Two of these plates fill an 8 mm high tier in a hydraulic motor's manifold, which leads oil from seven chamber ports to seven ports 30° further round. Radii are from the motor's axis, and angles from the first bolt, anticlockwise seen from the shaft end.

- Plate in front: 8 mm ports at 34 mm radius, in line with the bolts, and a 35 mm centre bore that passes oil and a moving link.
- Plate behind: the same ports, turned 30°.
- Seven 9.53 mm bolts at 49 mm radius run through the 125 mm wide stack. Oil flows beside them, through openings that reach in to 41.1 mm radius in both neighbours.

Three channels at a time share 57 L/min of oil at -25 to 90 °C. Adjacent passages, up to 155 bar apart, must not leak. The plate's kind must show at the rim. We need 20,000 a year.

Each plate is a 4 mm layer with seven curved slots, which join the front ports to those 30° round. The slots keep to 34 mm radius, because both sets of ports lie there.

A slot is 6 mm wide. That leaves 41.1 - 37 = 4.1 mm of metal before the bolt opening, just more than the sheet's thickness, so it can be punched. At 8 mm wide only 3.1 mm would be left. The pair gives a 6 x 8 mm channel, where a third of 57 L/min moves at 317 cm³/s / 0.48 cm² = 6.6 m/s.

The bolt openings are 9.75 mm wide, close to the bolts, and lengthened inward to pass oil. Pins through them line the plates up for brazing, which seals the lands between passages.

DC01 sheet stamps and brazes well, and 20,000 a year pays for the punching tool. A 1.2 mm deep notch at 80° in the rim shows the plate's kind.

The model, in OpenSCAD:

```openscad
// Manifold front channel plate.

$fn = 192;

STACK_D = 125;
CHANNEL_T = 4;
BOLT_R = 49;
SLOT_INNER_R = 46;
GUIDE_W = 9.75;  // close to the bolts, and so centres the manifold on them
WEAR_BORE = 35;
ROLLERS = 7;
CHAMBER_PORT_R = 34;
CHANNEL_W = 6;
TRANSFER_TURN = 30;
NOTCH_R = 4;  // each kind of layer has its notch in the rim, which shows its place and side in the pack
NOTCH_DEPTH = 1.2;
NOTCH_ANGLE = 80;

function polar(radius, angle) = radius * [cos(angle), sin(angle)];

function arc(radius, start, end, steps = 24) =
    [for (i = [0 : steps]) polar(radius, start + (end - start) * i / steps)];

// A disc of the stack, with its seven oblong bolt openings.
module stack_plate(bore, slot) {
    difference() {
        circle(d = STACK_D);
        circle(d = bore);
        for (i = [0 : ROLLERS - 1])
            rotate(i * 360 / ROLLERS)
                hull()
                    for (r = [SLOT_INNER_R, BOLT_R])
                        translate([r, 0]) circle(d = slot);
    }
}

module channel(start, end) {
    polygon(concat(
        arc(CHAMBER_PORT_R + CHANNEL_W / 2, start, end),
        arc(CHAMBER_PORT_R - CHANNEL_W / 2, end, start)
    ));
    for (angle = [start, end])
        rotate(angle) translate([CHAMBER_PORT_R, 0]) circle(d = CHANNEL_W);
}

linear_extrude(CHANNEL_T)
    difference() {
        stack_plate(WEAR_BORE, GUIDE_W);
        for (i = [0 : ROLLERS - 1])
            rotate(i * 360 / ROLLERS) channel(0, TRANSFER_TURN);
        translate(polar(STACK_D / 2 + NOTCH_R - NOTCH_DEPTH, NOTCH_ANGLE))
            circle(NOTCH_R);
    }
```
